We need 1,000 covers a year to close the rear of a robot joint and draw up to 16 W from twelve power transistors on its circuit board. With the outer face as z = 0 and the joint's axis as origin, the cover sits in a 111.4 mm bore against a hub face at z = 2 mm, which is open inside 94 mm and has six M2.5 threads on a 103.4 mm circle from 0° and an M3 harness thread at (0, -51.7). The transistors face it at z = 9.9 mm in three groups toward +x, +y and -x, between 12 and 24 mm from the axis, with a soft pad that works at 1.1 mm; a 10.2 x 5.2 mm power socket at (0, -28.5) and two 9.65 x 4.4 mm bus sockets at (±11.5, -19.8), whose plug latches need 3.4 mm more toward +y, must stay reachable, and nothing may project from the rear.

The cover is both lid and heat spreader, so I turn it from 6061 with its boss in one piece. That avoids a joint in the heat path.

The boss is a ring between radii of 13 and 22.5 mm, rising to z = 8.8 mm. This leaves the pad its 1.1 mm. I mill it away below y = -10 mm, where the bus plugs and their latches need room.

The rim is 2 mm thick, because an M2.5 countersunk head sunk 0.1 mm uses 1.45 mm of it. Inside the hub's 94 mm opening the cover carries no screws, so the web drops to 1 mm and saves about 16 g.

The three socket windows leave 0.8 mm round each body, plus the latch space on the bus sockets. Their corners have a 1.6 mm radius for the milling cutter. A 3.4 mm hole gives access to the harness thread. The 111.2 mm outside diameter drops into the bore with 0.1 mm a side.

CAD program (build123d, mm):

```python
"""Rear cover."""

from math import cos, radians, sin
from build123d import *

EDGE = 0.3
CLEAR = {2: 2.4, 2.5: 2.9, 3: 3.4}  # clearance holes
CSK_D = {2.5: 5.6, 3: 6.72}  # ISO 10642 heads
SINK = 0.1  # countersunk heads lie this far under the surface
LIP_D = 111.4
PAD_T, PAD_SQUEEZE = 1.5, 0.4
COVER_T, COVER_WEB, COVER_D = 2, 1, LIP_D - 0.2
RIM_BORE = 94
Z_SEAT = 20.5  # rear face of the hub's web and of both bearings in it
COVER_SCREWS = 6
COVER_SCREW_R = 51.7
CLEAT_AT, CLEAT_M = (0, -COVER_SCREW_R), 3  # thread for the clip that holds the robot's harness beside the sockets
SINK_R0, SINK_R1, SINK_EDGE = 13, 22.5, -10  # the cover's boss over the MOSFETs
BOARD_T = 1.6
SPACER_L = 8
Z_BOARD_FRONT = Z_SEAT - SPACER_L
Z_BOARD = Z_BOARD_FRONT - BOARD_T
FET = (5.15, 5.9, 1)
POWER_AT, POWER_BODY = (0, -28.5), (10.2, 5.2, 10.7)  # XT30UPB-M
BUS_AT, BUS_BODY = [(-11.5, -19.8), (11.5, -19.8)], (9.65, 4.4, 9.9)  # Molex Micro-Fit 3.0, 43650-0315; its latching plug stands 6 out of the rear face
BUS_LATCH = 3.4
PLUG_ROOM, PLUG_CORNER = 0.8, 1.6
Z_SINK = Z_BOARD - FET[2] - PAD_T + PAD_SQUEEZE


def polar(r, angle):
    return r * cos(radians(angle)), r * sin(radians(angle))


def circle_of(r, count, start=0):
    return [polar(r, start + 360 * k / count) for k in range(count)]


COVER_SCREW_AT = circle_of(COVER_SCREW_R, COVER_SCREWS)


def chamfered(points):
    """Corners (r, z), where (r, z, c) stands for one with a chamfer c."""
    out = []
    for k, (r, z, *c) in enumerate(points):
        here = Vector(r, z)
        for other in (points[k - 1], points[(k + 1) % len(points)]) if c else ():
            end = here + (Vector(*other[:2]) - here).normalized() * c[0]
            out.append((round(end.X, 4), round(end.Y, 4)))
        out += [] if c else [(r, z)]
    return out


def section(points):
    """The half section of a turned piece, ready to revolve."""
    with BuildSketch(Plane.XZ) as sketch:
        with BuildLine():
            Polyline(*chamfered(points), close=True)
        make_face()
    return sketch.sketch


def from_rear(points, z):
    return [Pos(x, y, z) * Rot(180, 0, 0) for x, y in points]


COVER_SECTION = [(0, 0), (COVER_D / 2, 0, EDGE), (COVER_D / 2, COVER_T, EDGE), (RIM_BORE / 2, COVER_T), (RIM_BORE / 2, COVER_WEB), (SINK_R1, COVER_WEB), (SINK_R1, Z_SINK), (SINK_R0, Z_SINK), (SINK_R0, COVER_WEB), (0, COVER_WEB)]


def plug_window(body, latch=0):
    """Round a socket's body, with room for the plug's latch on +y."""
    with BuildSketch() as sketch:
        with Locations((0, latch / 2)):
            RectangleRounded(body[0] + 2 * PLUG_ROOM, body[1] + latch + 2 * PLUG_ROOM, PLUG_CORNER)
    return sketch.sketch


windows = [([POWER_AT], plug_window(POWER_BODY)), (BUS_AT, plug_window(BUS_BODY, BUS_LATCH))]
with BuildPart() as cover:
    revolve(section(COVER_SECTION), Axis.Z)
    with Locations((0, SINK_EDGE, COVER_WEB)):  # the boss is open toward the sockets
        Box(2 * SINK_R1, SINK_R1 + SINK_EDGE + 1, Z_SINK, align=(Align.CENTER, Align.MAX, Align.MIN), mode=Mode.SUBTRACT)
    with BuildSketch():
        for points, window in windows:
            with Locations(*points):
                add(window)
    extrude(amount=COVER_T, mode=Mode.SUBTRACT)
    with Locations(*from_rear(COVER_SCREW_AT, 0)):
        CounterSinkHole(CLEAR[2.5] / 2, CSK_D[2.5] / 2 + SINK, COVER_T, 90)
    with Locations(CLEAT_AT):
        Hole(CLEAR[CLEAT_M] / 2)

result = cover.part
```
